Design the rotor of a 7000 rpm mini centrifuge. Datum: hub axis, z 0 where the hub's seat has radius 10.6; mm.
- At least ten 1.5 or 2 ml tubes: body 10.8, rim 13, 38 below the rim, 3 g, tips at radius 58 or more.
- At least two 8-tube PCR strips at the same time: pitch 9, holes 6.2.
- Hub: seat is a 15° cone, wider downward, ending at z 1.9. Above it a spigot, 10.8 across, with a key 7.8 wide, drives the rotor. Two spring tabs, 7.6 wide, outer faces 16.5 apart, pass through and hook over an edge at z 4.9, 8.5 from the axis.
- Loaded, it must stay within radius 67.
- There is no balancing step.
- Lifts off by hand; wiped with ethanol.
- 10,000 a year.

At 733 rad/s a 3 g tube, its mass near radius 48 mm, pulls 77 N. That asks for a stiff, strong plastic, so I mould it in PA6 with 30% glass.

Strips are straight, so the rotor is a 94.6 mm square with a row of eight holes in each slanted side. Inside, a 45° cone carries twelve large tubes, each with a partner opposite. The cone is 4.2 mm thick against 2.4 elsewhere, since less than 6 mm is left between its holes at their upper ends.

Those 11 mm holes are drilled in an indexing jig and lightly countersunk as a lead-in. Moulded, they would put weld lines in the bridges. A disc gate in the bore fills the part evenly, which keeps it balanced. The strip holes are moulded, eased by 5° so the mould halves shut off in them.

Underneath, a 15° socket sits on the hub's cone alone, with 0.6 mm free above it. The keyhole, 11 mm with an 8 × 17 slot, has a lead-in to find the spigot.

CAD program (FreeCAD, mm):

```python
"""Rotor. The tube holes are drilled and countersunk, so the wall between them has neither notches nor weld lines."""

import math

import FreeCAD as App
import Part
from FreeCAD import Vector

ROTOR_T = 2.4
ROTOR_HALF = 47.3
ROTOR_CHAMFER = 13.6
ROTOR_TOP = 20.4
DISH_R, DECK_Z, DECK_HALF, DECK_CORNER, SHUT_OFF = 23.7, 13.2, 39.4, 4.5, 5
TUBES, TUBE_D, TUBE_R, TUBE_TILT, TUBE_LEAD = 12, 11, 33, 45, 0.2
CONE_T, SEAT_R, SEAT_CONE, KEY_LEAD = 4.2, 10.6, 15, 0.8  # the wall that carries the tubes, and the centring socket under the boss
STRIP, STRIP_PITCH, STRIP_D, STRIP_Y, STRIP_TILT = 8, 9, 6.2, 42.9, 50  # tube 0.2 hole, at pitch 9 for strips of eight
BOSS_R, BOSS_H, BOSS_CONE, BORE_D, KEY_W, KEY_L = 12.5, 4.9, 6, 11, 8, 17
X, Y, Z = Vector(1, 0, 0), Vector(0, 1, 0), Vector(0, 0, 1)


def tan(degrees):
    return math.tan(math.radians(degrees))


def path(corners, closed=True):
    """The edges of a path along corners of (point, corner radius)."""
    count = len(corners)
    bends = []
    for i, (point, radius) in enumerate(corners):
        if not radius:
            bends.append((point, None, point))
            continue
        back = (corners[i - 1][0] - point).normalize()
        ahead = (corners[(i + 1) % count][0] - point).normalize()
        half = back.getAngle(ahead) / 2
        reach = radius / math.tan(half)
        middle = point + (back + ahead).normalize() * (radius / math.sin(half) - radius)
        bends.append((point + back * reach, middle, point + ahead * reach))
    edges = []
    for i, (start, middle, end) in enumerate(bends):
        if middle is not None:
            edges.append(Part.Arc(start, middle, end).toShape())
        if closed or i + 1 < count:
            edges.append(Part.LineSegment(end, bends[(i + 1) % count][0]).toShape())
    return edges


def turned(*points):
    """A profile of (r, z) or (r, z, corner radius), revolved about z."""
    corners = [(Vector(p[0], 0, p[1]), p[2] if len(p) == 3 else 0) for p in points]
    return Part.Face(Part.Wire(path(corners))).revolve(Vector(), Z, 360)


def post(z0, z1, d, draft=0):
    """A round post or hole, d across at z0, that narrows toward z1."""
    return turned((0, z0), (d / 2, z0), (d / 2 - abs(z1 - z0) * tan(draft), z1), (0, z1))


def slab(half, z0, z1, draft, corner):
    """A square block that has these sizes at z0 and narrows toward z1."""
    sections = []
    for z in (z0, z1):
        inset = (z - z0) * tan(draft)
        h = half - inset
        points = [Vector(-h, -h, z), Vector(h, -h, z), Vector(h, h, z), Vector(-h, h, z)]
        sections.append(Part.Wire(path([(p, corner - inset) for p in points])))
    return Part.makeLoft(sections, True, True)


def dish(depth):
    """The room above the rotor's upper face, carried depth into its wall."""
    floor_r, deck_more = DISH_R + depth * tan(TUBE_TILT / 2), depth * tan(STRIP_TILT / 2)
    half, boss_r = DECK_HALF + deck_more, BOSS_R - depth
    bowl = turned((0, BOSS_H - depth),
                  (boss_r - (BOSS_H - depth) * tan(BOSS_CONE), BOSS_H - depth),
                  (boss_r + depth * tan(BOSS_CONE), -depth, 1),
                  (floor_r, -depth, 2 + depth),
                  (floor_r + (DECK_Z + 1) / tan(TUBE_TILT), DECK_Z + 1 - depth),
                  (0, DECK_Z + 1 - depth))
    deck = slab(half, DECK_Z - depth, ROTOR_TOP + 1, STRIP_TILT - 90, DECK_CORNER + deck_more)
    return bowl.fuse(deck).removeSplitter()


def seat(d, tilt):
    """A strip's hole, square to its slanted wall."""
    hole = Part.makeCylinder(d / 2, 2 * ROTOR_T, Vector(0, 0, -ROTOR_T)).rotated(Vector(), Y, -tilt)
    y = d / 2 - 0.03
    eases = []
    for z in (-2.6, 2.6):  # its sides are eased, so that the two mould halves shut off in it
        side = Part.makePolygon([Vector(0, -y, 0), Vector(z * tan(SHUT_OFF), -y, z), Vector(-z * tan(tilt), -y, z), Vector(0, -y, 0)])
        eases.append(Part.Face(side).extrude(Vector(0, 2 * y, 0)))
    return hole.fuse(eases).removeSplitter()


def mid_wall(r, foot_r, foot_z, tilt):
    """The height at r of the middle of a wall that rises from its foot."""
    return foot_z + (r - foot_r) * tan(tilt) - ROTOR_T / 2 / math.cos(math.radians(tilt))


TUBE_Z, STRIP_Z = mid_wall(TUBE_R, DISH_R, 0, TUBE_TILT), mid_wall(STRIP_Y, DECK_HALF, DECK_Z, STRIP_TILT)
TUBE_PLACES = [App.Placement(Vector(0, 0, TUBE_Z), App.Rotation(Z, (i + 0.5) * 360 / TUBES))
               * App.Placement(Vector(TUBE_R, 0, 0), App.Rotation(Y, -TUBE_TILT))
               * App.Placement(Vector(0, 0, ROTOR_T / 2), App.Rotation())
               for i in range(TUBES)]  # on the upper face
STRIP_PLACES = [App.Placement(Vector(0, 0, STRIP_Z), App.Rotation(Z, angle))
                * App.Placement(Vector(STRIP_Y, (i - (STRIP - 1) / 2) * STRIP_PITCH, 0), App.Rotation())
                for angle in (0, 90, 180, 270) for i in range(STRIP)]


def cone(z):
    """The radius at z of the seat on which rotor and hub centre."""
    return SEAT_R - z * tan(SEAT_CONE)


def keyhole(z, grow=0):
    r, x, y, corner = BORE_D / 2 + grow, KEY_W / 2 + grow, KEY_L / 2 + grow, 0.5 + grow
    w = math.sqrt(r**2 - x**2)  # where the key's sides leave the bore
    edges = path([(Vector(x, w, z), 0), (Vector(x, y, z), corner), (Vector(-x, y, z), corner), (Vector(-x, w, z), 0)], closed=False)
    edges.append(Part.Arc(Vector(-x, w, z), Vector(-r, 0, z), Vector(-x, -w, z)).toShape())
    edges += path([(Vector(-x, -w, z), 0), (Vector(-x, -y, z), corner), (Vector(x, -y, z), corner), (Vector(x, -w, z), 0)], closed=False)
    edges.append(Part.Arc(Vector(x, -w, z), Vector(r, 0, z), Vector(x, w, z)).toShape())
    return Part.Wire(edges)


def rotor_plan(z):
    """The rotor's outline at z, with a draft of 1 degree."""
    inset = (ROTOR_TOP - z) * tan(1)
    h = ROTOR_HALF - inset
    c = h - ROTOR_CHAMFER + inset * (2 - math.sqrt(2))
    points = [(h, -c), (h, c), (c, h), (-c, h), (-h, c), (-h, -c), (-c, -h), (c, -h), (h, -c)]
    return Part.makePolygon([Vector(x, y, z) for x, y in points])


def moulded_rotor():
    roof, foot_r, rise = BOSS_H - ROTOR_T, DISH_R - ROTOR_T + CONE_T * math.sqrt(2), DECK_Z + 1
    lead_in = Part.makeLoft([keyhole(roof, KEY_LEAD), keyhole(roof + KEY_LEAD)], True)
    lead_in = lead_in.common(post(roof, BOSS_H, 2 * cone(roof) - 0.2))

    rotor = Part.makeLoft([rotor_plan(-ROTOR_T - 1), rotor_plan(ROTOR_TOP)], True, True)
    rotor = rotor.common(dish(ROTOR_T))
    rotor = rotor.fuse(turned((DISH_R - 2, -ROTOR_T), (foot_r, -ROTOR_T, 4), (foot_r + rise, rise - ROTOR_T), (DISH_R - 2 + rise, rise - ROTOR_T))).removeSplitter()
    rotor = rotor.cut([dish(0), post(-ROTOR_T, roof, 2 * cone(-ROTOR_T), SEAT_CONE), lead_in])
    rotor = rotor.fuse(turned((BOSS_R - 2.2, BOSS_H - 1), (BOSS_R - 0.7, BOSS_H - 1), (BOSS_R - 0.7, BOSS_H + 0.6, 0.5), (BOSS_R - 2.2, BOSS_H + 0.6, 0.5))).removeSplitter()
    rotor = rotor.cut(Part.Face(keyhole(0)).extrude(Vector(0, 0, BOSS_H)))
    strip_seat = seat(STRIP_D, STRIP_TILT)
    return rotor.cut([strip_seat.transformed(place.toMatrix()) for place in STRIP_PLACES])


tube_hole = post(-TUBE_LEAD, 1, TUBE_D, -45).fuse(post(-TUBE_LEAD, -CONE_T - 1, TUBE_D)).removeSplitter()
rotor = moulded_rotor().cut([tube_hole.transformed(place.toMatrix()) for place in TUBE_PLACES])

result = rotor.removeSplitter()
Part.show(result)
```
